This part forms the lower half of a folding drone's nose and carries both front arms. Coordinates are in mm, nose −y, ground z 0. It sits on a frame deck at z 27, located by 2 mm pegs at (±8, −35), and a top cover closes it at z 38.8. Screws of 1.7 pass through at (±8, −39), (±22, −48.3) and, for a camera bracket hung at z 33.4, (±7, −55.4). Each arm ends in a 10.4 barrel at (±20.5, −32), z 31.3–38.6, with a 7.15 bore from below, two 0.65 grooves and leads through its centre. The 10 mm neck swings from 31° ahead of square to 80° rearward and must hold at both ends, with about 0.2 N·m when open. A light board 46 × 7 × 0.8 stands at y −51.8 from z 34.8, behind a lens 48 wide. A flight board 28 wide and 0.8 thick lies flat at z 29.6, from y −23 rearward, between the tray's rear sides. We build 100,000 drones a year.

Holding an arm at two angles usually takes a spring and a ball. Here the ABS moulding does it. Beside each pivot stands a tongue 7 mm high, tapering from 3 to 1.5 mm. Its nose drops into the barrel's 0.65 mm grooves with 0.22 mm of preload. A 45° flank holds the open arm and a 40° flank the folded one. The 0.2 N·m is an estimate, since dry friction varies.

The tongue must flex freely, so the floor is open beneath it, and the mould's cavity reaches through that window to form it without a slide.

A 7 mm boss enters each barrel, with a 3.6 mm hole and a side slot for the leads. The tray's walls stop the arm, backed by ribs where the open neck bears.

The floor steps up from z 27 to 33.4 at the front, which leaves room for the camera bracket. Small ribs stand the light board upright. Walls are 0.9 mm and the floor 1.1.

The model, in FreeCAD:

```python
"""Nose tray."""

import math

import FreeCAD as App
import Part
from FreeCAD import Vector

WALL = 0.9
PLATE = 1
DRAFT = 0.8
PLAY = 0.1
RUNNING = 0.15
BODY_CLEAR = 1.9
FRONT_HINGE, FRONT_Z, FRONT_OPEN, FRONT_FOLDED = (20.5, -32), 28.5, -31, 80
ARM_HALF = 5
NECK_LOW = 2.8
BARREL_D = 10.4
WIRE_BORE = 3.6
WIRE_SLOT = 2.2
PIVOT_D = 7
PIVOT_HEIGHT = 2.4
PIVOT_SHOULDER = 9
TONGUE_LENGTH, TONGUE_ROOT, TONGUE_TIP, TONGUE_HEIGHT, TONGUE_END, TONGUE_MARGIN = 13, 3, 1.5, 7, 1.1, 0.5
DETENT_DEPTH, DETENT_PRELOAD, NOSE_LAND, NOSE_LEAD, GENTLE_FLANK = 0.65, 0.22, 0.6, 0.5, 40
FRONT_DETENT = (165, 45)  # the nose's heading from the hinge, and its steep flank
DECK_Z = 27
WING_Z = 38.8
NOSE_FLOOR = 33.4
HULL_FRONT = -7.3
NOSE = [(0, -68.9, 62), (16, -65), (25, -57.4)]
TRAY = [*NOSE, (27.2, -43), (27, -28, 5), (22, -25.6), (16.3, -25.6), (19.4, HULL_FRONT - 0.3)]
TRAY_SIDE = [(-72, 37.4), (-62, NOSE_FLOOR), (-46.4, NOSE_FLOOR), (-44.4, DECK_Z), (0, DECK_Z), (0, 45), (-72, 45)]
TRAY_FRONT = [(23.4, DECK_Z - 1), (28, 38), (28, 45)]
TRAY_FLOOR = 1.1
LENS = [(0, 36.4), (15.3, 36.4), (17, 34.8), (20.5, 34.8), (23.7, 36), (24.1, WING_Z - 1), (24.1, WING_Z + 1), (23.8, 42.1), (0, 42.4)]  # seen from the front
TRAY_SCREW = (8, -39)
NOSE_SCREW = (22, -48.3)
BROW_SCREW = (7, -55.4)
BOARD_THICK = 0.8
LIGHT_Y = -51.8
LIGHT_SIZE = (46, 7)
LIGHT_LOW = 34.8

SIDE_VIEW = App.Rotation(Vector(1, 1, 1), 120)  # x, y become y, z
FRONT_VIEW = App.Rotation(Vector(1, 0, 0), 90)  # x, y become x, z


def both(half):
    """A symmetric outline from its half."""
    return [*half, *[(-p[0], *p[1:]) for p in reversed(half) if p[0] > 0]]


def sided(points, side):
    return [(side * p[0], *p[1:]) for p in points]


def pairs(*points):
    return [(side * x, *rest) for x, *rest in points for side in (1, -1)]


def box(x0, x1, y0, y1, r=0):
    return [(x, y, r) for x, y in ((x0, y0), (x1, y0), (x1, y1), (x0, y1))]


def polar(centre, radius, angle):
    return centre[0] + radius * math.cos(math.radians(angle)), centre[1] + radius * math.sin(math.radians(angle))


def anticlockwise(points):
    area = sum(a[0] * b[1] - a[1] * b[0] for a, b in zip(points, points[1:] + points[:1]))
    return points if area > 0 else points[::-1]


def inset(points, by):
    """The outline moved inward."""
    points, moved = anticlockwise(points), []
    for a, p, b in zip(points[-1:] + points, points, points[1:] + points[:1]):
        u = Vector(p[0] - a[0], p[1] - a[1], 0).normalize()
        v = Vector(b[0] - p[0], b[1] - p[1], 0).normalize()
        shift = Vector(-u.y - v.y, u.x + v.x, 0) * (by / (1 + u.dot(v)))
        radius = max(p[2] - math.copysign(1, u.cross(v).z) * by, 0.3) if p[2:] and p[2] else 0
        moved.append((p[0] + shift.x, p[1] + shift.y, radius))
    return moved


def outline(points, z):
    """A closed wire at the height z, its corners rounded where a point has a radius."""
    points, corners = anticlockwise(points), []
    for a, p, b in zip(points[-1:] + points, points, points[1:] + points[:1]):
        corner = Vector(p[0], p[1], z)
        if p[2:] and p[2]:
            u = (Vector(a[0], a[1], z) - corner).normalize()
            v = (Vector(b[0], b[1], z) - corner).normalize()
            half = u.getAngle(v) / 2
            reach = p[2] / math.tan(half)
            middle = corner + (u + v).normalize() * (p[2] / math.sin(half) - p[2])
            corners.append([corner + u * reach, middle, corner + v * reach])
        else:
            corners.append([corner])
    edges = []
    for corner, following in zip(corners, corners[1:] + corners[:1]):
        if len(corner) == 3:
            edges.append(Part.Arc(*corner).toShape())
        edges.append(Part.LineSegment(corner[-1], following[0]).toShape())
    return Part.Wire(edges)


def lean(height, draft=DRAFT):
    return abs(height) * math.tan(math.radians(draft))


def prism(points, z0, z1, draft=DRAFT):
    """The outline at z0, drawn to z1 and narrowing by the draft."""
    if draft:
        return Part.makeLoft([outline(points, z0), outline(inset(points, lean(z1 - z0, draft)), z1)], True, True)
    return Part.Face(outline(points, z0)).extrude(Vector(0, 0, z1 - z0))


def across(points, view, start=-90, end=90):
    """A side or front view, drawn through both ways."""
    return prism(points, start, end, 0).transformed(App.Placement(Vector(0, 0, 0), view).toMatrix())


def turned(profile, at=(0, 0)):
    """A half section (radius, z), revolved about an upright axis."""
    points = [Vector(at[0], at[1] + r, z) for r, z in profile]
    face = Part.Face(Part.makePolygon(points + points[:1]))
    return face.revolve(Vector(at[0], at[1], 0), Vector(0, 0, 1), 360)


def post(at, d, z0, z1, draft=DRAFT):
    """A round boss, or the hole of a core pin: d at z0, narrowing toward z1."""
    return turned([(0, z0), (d / 2, z0), (d / 2 - lean(z1 - z0, draft), z1), (0, z1)], at)


def bore(at, d, z0, z1, lead=0.0):
    """A hole from its mouth at z0, with a lead-in."""
    mouth = [(d / 2 + lead, z0), (d / 2, z0 + math.copysign(lead, z1 - z0))] if lead else [(d / 2, z0)]
    return turned([(0, z0), *mouth, (d / 2, z1), (0, z1)], at)


def about(centre, heading, points):
    """An outline given along a heading and to its left."""
    return [(*polar(polar(centre, u, heading), v, heading + 90), *rest) for u, v, *rest in points]


def fused(shapes):
    return shapes[0].multiFuse(shapes[1:])


NOSE_TIP = BARREL_D / 2 - DETENT_DEPTH - DETENT_PRELOAD


def nose_outline(tip):
    """A detent's nose about its hinge, with its land at the radius tip."""
    steep_side, gentle_side = ([(tip + rise, side * (NOSE_LAND / 2 + rise / math.tan(math.radians(flank)))) for rise in (0, 1)]
                               for side, flank in ((-1, FRONT_DETENT[1]), (1, GENTLE_FLANK)))
    return [*steep_side, *gentle_side[::-1]]


def tongue_place(side, points):
    return sided(about(FRONT_HINGE, FRONT_DETENT[0], points), side)


def tongue_outline(heel=0.0):
    """The root lies on the line of the holding force; the heel goes on into what carries it."""
    face, line = BARREL_D / 2 - PLAY, (BARREL_D - DETENT_DEPTH) / 2 + PLAY
    end = min(v for _, v in nose_outline(NOSE_TIP)) - PLAY
    root = [(line + way * TONGUE_ROOT / 2, TONGUE_LENGTH) for way in (-1, 1)]
    return [(face, end), (face, TONGUE_END), root[0], *[(u, v + heel) for u, v in root if heel], root[1], (face + TONGUE_TIP, end)]


def tongue_window(side):
    (_, end), _, (inner, root), _, (back, _) = tongue_outline()
    near = NOSE_TIP - PLAY
    return tongue_place(side, [(near, end - TONGUE_MARGIN), (near, TONGUE_LENGTH / 2), (inner - PLAY, root), (back + TONGUE_MARGIN, root), (back + TONGUE_MARGIN, end - TONGUE_MARGIN)])


def detent_tongue(body, side, floor, low, heel):
    """A spring tongue over a window in the floor. Its nose lifts by 0.9 under 12 N, and holds the open arm with about 0.2 N m"""
    top = low + TONGUE_HEIGHT
    nose = nose_outline(NOSE_TIP)
    body = body.cut(prism(tongue_window(side), floor - 2 * PLATE, low, 0))
    body = body.fuse(prism(tongue_place(side, tongue_outline(heel)), low, top, 0.6))
    body = body.fuse(prism(tongue_place(side, tongue_outline(heel)[2:6]), floor, low, 0))
    body = body.fuse(prism(tongue_place(side, nose), low, top - NOSE_LEAD, 0))
    lead = Part.makeLoft([outline(tongue_place(side, points), z) for z, points in (  # the lead-in for the barrel
        (top - NOSE_LEAD, nose), (top, [(max(u, NOSE_TIP + NOSE_LEAD), v) for u, v in nose]))], True, True)
    return body.fuse(lead)


def pivot_boss(at, floor, shoulder):
    """The boss that enters an arm's barrel from below"""
    r, top = PIVOT_D / 2, shoulder + PIVOT_HEIGHT
    return turned([(0, floor), (PIVOT_SHOULDER / 2 + 0.1, floor), (PIVOT_SHOULDER / 2, shoulder), (r, shoulder), (r - lean(PIVOT_HEIGHT, 0.6), top - 0.4), (r - 0.4, top), (0, top)], at)


def swing(hinge, opened, folded):
    """The room that an arm's neck sweeps; its two straight sides are the stops."""
    way = math.copysign(90, folded - opened)
    start, end = polar(hinge, ARM_HALF + 0.05, opened - way), polar(hinge, ARM_HALF + 0.05, folded + way)
    return [start, polar(start, 26, opened), polar(hinge, 34, (opened + folded) / 2), polar(end, 26, folded), end]


def lens_opening():
    return across(inset(both(LENS), -PLAY), FRONT_VIEW, 54.5, 90)


NOSE_PLAN = both([*NOSE, (34, -49.8), (34, 0)])


def nose_band(outer, inner):
    """What lies between two depths behind the nose's face."""
    return prism(inset(NOSE_PLAN, outer), 30, 46, 0).cut(prism(inset(NOSE_PLAN, inner), 30, 46, 0))


LENS_THICK = 2.3


def tray_form(wall=0.0):
    """The nose tray's outside, or with a wall its room."""
    form = prism(inset(both(TRAY), wall), WING_Z, DECK_Z - 1)
    form = form.common(across(inset(TRAY_SIDE, TRAY_FLOOR * wall / WALL), SIDE_VIEW))
    return form.common(across(inset(both(TRAY_FRONT), wall), FRONT_VIEW))


FRONT_SHOULDER = FRONT_Z + NECK_LOW - PLAY
FRONT_TONGUE_Z = FRONT_SHOULDER + 0.2
FRONT_HEEL = 7


def tray_openings():
    """For the lens, the flight board and the front arms."""
    openings = [lens_opening(), prism(both([(14.4, -26), (14.6, -22), (18.6, -5)]), DECK_Z, WING_Z + 1, -DRAFT)]
    for side in (1, -1):
        openings.append(prism(sided(swing(FRONT_HINGE, FRONT_OPEN, FRONT_FOLDED), side), FRONT_SHOULDER - 0.2, WING_Z + 1, -DRAFT))
    return openings


TRAY_PEG, PEG_D, FRONT_OPENING = (8, -35), 2, box(-5, 5, -39.5, -29, 1.5)
TRAY_TIE = box(11, 20, -27.8, -26.1)  # a rib that ties each pivot in, behind its tongue's window

floor = DECK_Z + TRAY_FLOOR

inside = []
for side in (1, -1):
    inside += [
        pivot_boss((side * FRONT_HINGE[0], FRONT_HINGE[1]), DECK_Z, FRONT_SHOULDER),
        prism(sided(box(16.2, 17.5, LIGHT_Y - 2.5, LIGHT_Y - BOARD_THICK - PLAY), side), NOSE_FLOOR, WING_Z - 0.3),
        prism(sided(box(10, 11.3, LIGHT_Y + PLAY, LIGHT_Y + 3), side), NOSE_FLOOR, WING_Z - 0.3),
        prism(sided(box(13.8, 15, LIGHT_Y - 2, LIGHT_Y + 1), side), NOSE_FLOOR, LIGHT_LOW),
        prism(sided(box(LIGHT_SIZE[0] / 2 + PLAY, 27, LIGHT_Y - 1.2, LIGHT_Y + 0.4), side), NOSE_FLOOR, WING_Z - 0.3),
        prism(sided(box(4.4, 5.7, -66, -62), side), NOSE_FLOOR, WING_Z - 1.5),
    ]
inside = fused(inside).common(tray_form(WALL / 2)).cut(nose_band(-1, LENS_THICK + 0.15))

stop_ribs = []  # the open arms bear on them
near, far = (polar(FRONT_HINGE, ARM_HALF + by, FRONT_OPEN - 90) for by in (-0.2, 2.6))
for side in (1, -1):
    stop_ribs += [
        prism(sided([polar(p, along, FRONT_OPEN) for p, along in ((near, 4), (near, 14), (far, 14), (far, 4))], side), DECK_Z, WING_Z - 0.3),
        prism(sided(box(24.4, 29, -48, -41), side), DECK_Z, WING_Z - 0.3),
        prism(sided(box(21.8, 29, -42, FRONT_HINGE[1] - 2.5), side), DECK_Z, FRONT_SHOULDER - 0.2),
    ]
stop_ribs = fused(stop_ribs).common(tray_form(WALL / 2))

tray = tray_form().cut(tray_form(WALL)).fuse(stop_ribs)
for opening in tray_openings():
    tray = tray.cut(opening)
tray = tray.fuse(inside)
for side in (1, -1):
    tray = tray.fuse(prism(sided(TRAY_TIE, side), floor, FRONT_SHOULDER - 0.2))
    x, y = side * FRONT_HINGE[0], FRONT_HINGE[1]
    tray = tray.cut(post((x, y), WIRE_BORE, floor, WING_Z, -DRAFT))
    tray = tray.cut(prism(box(x - side * 5, x, y - WIRE_SLOT / 2, y + WIRE_SLOT / 2), floor, WING_Z, -DRAFT))
    tray = detent_tongue(tray, side, floor, FRONT_TONGUE_Z, FRONT_HEEL)
tray = tray.common(across(TRAY_SIDE, SIDE_VIEW))
for at in pairs(TRAY_SCREW):
    tray = tray.cut(bore(at, BODY_CLEAR, DECK_Z, floor))
for at in pairs(NOSE_SCREW, BROW_SCREW):
    tray = tray.cut(bore(at, BODY_CLEAR, NOSE_FLOOR, NOSE_FLOOR + TRAY_FLOOR))
for at in pairs(TRAY_PEG):
    tray = tray.cut(bore(at, PEG_D + RUNNING, DECK_Z, floor, 0.2))
tray = tray.cut(prism(FRONT_OPENING, DECK_Z, floor, 0))
tray = tray.cut(prism(both([(4, -58, 1.5), (4, -52.4, 1), (9, -52.4, 1), (9, -48, 1)]), NOSE_FLOOR, NOSE_FLOOR + TRAY_FLOOR, 0))  # saves weight

result = tray.removeSplitter()
Part.show(result)
```
